- A robot's turret turns half a turn each way. This piece, under the turret, then meets a swinging stop on the base and ends the movement.
- Datum: a flat pad on the turret's iron underside, about 55 mm thick, which may be cut into. The piece is centred 302 mm from the turning axis.
- The stop's flank lies 10 to 30 mm below the pad and stands 42° from the radial direction, to either side.
- Load: about 43 kN square to that flank, from the drive's peak torque of 9,800 N m.
- Room: at the stop the base's iron is 48 mm below the pad, and a quarter turn away from it 105 mm; fixed parts stand inside radius 235 and outside 342 mm.
- Press-shop dirt; must be replaceable from below.
- Yearly need: 200.

The load comes from the side, 20 mm below the pad on average. Screws alone would have to resist that by friction, so the dog is let 32 mm into the turret and the pocket's walls take the force. Two M10 screws only keep it in.

It is a plain block, 50 mm radially, 35 across and 70 high. It stands 38 mm out of the pad, which covers the stop's full thickness and leaves 10 mm over the base. At the pad the two bending directions together give roughly 100 MPa, well within quenched and tempered 42CrMo4.

The upright corners have an 8.5 mm radius. A milling cutter can make the matching pocket, and the slanted flank meets a round rather than a sharp edge. The screw heads are sunk 14 mm into the free end. At the stop no key fits under them, but with the turret a quarter turn away there are 67 mm below the dog, enough for a key and for drawing the dog 32 mm out of its pocket.

Milling from bar suits so simple a block, and lets it be fitted closely to its pocket.

CAD program (FreeCAD, mm):

```python
"""Stop dog. z = 0 is the pocket's floor and z = 32 the pad; z points down, and x outward from the turning axis."""

import FreeCAD as App
import Part
from FreeCAD import Vector

CLEARANCE = {3: 3.4, 4: 4.5, 5: 5.5, 6: 6.6, 8: 9, 10: 11, 12: 13.5, 16: 17.5}
COUNTERBORE = {5: 10, 6: 11, 8: 14.5, 10: 17.5, 12: 20, 16: 26}


def oblong(x0, x1, y0, y1, r, height):
    box = Part.makeBox(x1 - x0, y1 - y0, height, Vector(x0, y0, 0))
    upright = [e for e in box.Edges if e.BoundBox.ZLength > height / 2]
    return box.makeFillet(r, upright)


def counterbored(top, spots, m, depth, sunk):
    tools = []
    for x, y in spots:
        tools.append(Part.makeCylinder(COUNTERBORE[m] / 2, sunk + 1, Vector(x, y, top - sunk)))
        tools.append(Part.makeCylinder(CLEARANCE[m] / 2, depth + 2, Vector(x, y, top - depth - 1)))
    return tools


DOG_X, DOG_WIDTH, DOG_CORNER, DOG_Z, DOG_SUNK = (277, 327), 35, 8.5, (232, 270), 32
DOG_HEIGHT = DOG_Z[1] - DOG_Z[0] + DOG_SUNK
DOG_SCREWS = [(-12, 0), (12, 0)]
DOG_HOLES = counterbored(DOG_HEIGHT, DOG_SCREWS, 10, DOG_HEIGHT, 14)

dog = oblong((DOG_X[0] - DOG_X[1]) / 2, (DOG_X[1] - DOG_X[0]) / 2, -DOG_WIDTH / 2, DOG_WIDTH / 2, DOG_CORNER, DOG_HEIGHT)
for hole in DOG_HOLES:
    dog = dog.cut(hole)

result = dog.removeSplitter()
Part.show(result)
```
